Stones and stumps hit the sloping lower front of a tracked robot. This part takes those blows before the hull sheet does.

- The slope is a flat 3 mm mild steel face, 858 mm wide and 238 mm long, at 50 degrees to the ground. Its upper edge is 392 mm above the ground.
- The part lies flat on that face and stays there for the machine's life.
- Worst blow: the laden machine, 1,015 kg, at 3.5 km/h, or about 480 J.
- Nothing may hang lower than 200 mm above the ground.
- Mud, water and grit. Hands touch its outer edges during cleaning.
- 40 a year. Every kilogram counts against a trailer limit.

I choose 8 mm mild steel plate, laser-cut, because it welds straight to the hull's sheet and is much stiffer than the 3 mm behind it. The plate is 223 mm high and 840 mm wide. That leaves strips of sheet for the welds: 10 mm above it, 9 mm at each side and about 5 mm below. Its upper corners have 10 mm radii, so they don't catch and bare little sheet.

The plate is solid and weighs about 11.8 kg. An arch-shaped window would save about 4 kg, but it would let stumps through: on the centre line, one that stands 260 to 313 mm tall would clear the foot and the top bar, and strike the bare 3 mm sheet.

A smaller plate, which left 52 mm bare above it and about 100 mm at each side, would save about 4 kg more. But a stump 360 to 392 mm tall would strike the upper strip, and a narrow stump the others. With its upper edge only 10 mm down the slope and 8 mm proud of the sheet, this plate meets stumps up to about 390 mm tall first. So I accept the 8 kg, though they count against the trailer limit.

The lowest edge is 208 mm above the ground. The outer edges are broken after cutting. The narrow strips around the plate are still exposed to small stones, and those at the sides to the edge of a stump, though the hull's side walls stiffen the sheet there. The 480 J blow has to be tested.

The part in build123d (millimetres):

```python
"""Nose guard. Y = 0 is the upper edge of the hull's slope, and Y points up the slope; Z = 0 lies on the hull's sheet, and Z points outward."""

from build123d import *

GUARD_T, GUARD_TOP, GUARD_FOOT = 8, 10, 233

half = [(420, -GUARD_FOOT), (420, -GUARD_TOP)]  # solid, and as wide as the welds allow, so that a stump finds no more bare sheet than the narrow strips around it
with BuildPart() as guard:
    with BuildSketch() as outline:
        Polygon(*half, *[(-x, v) for x, v in half[::-1]], align=None)
        fillet(outline.vertices().group_by(Axis.Y)[-1], 10)
    extrude(amount=GUARD_T)

result = guard.part
```
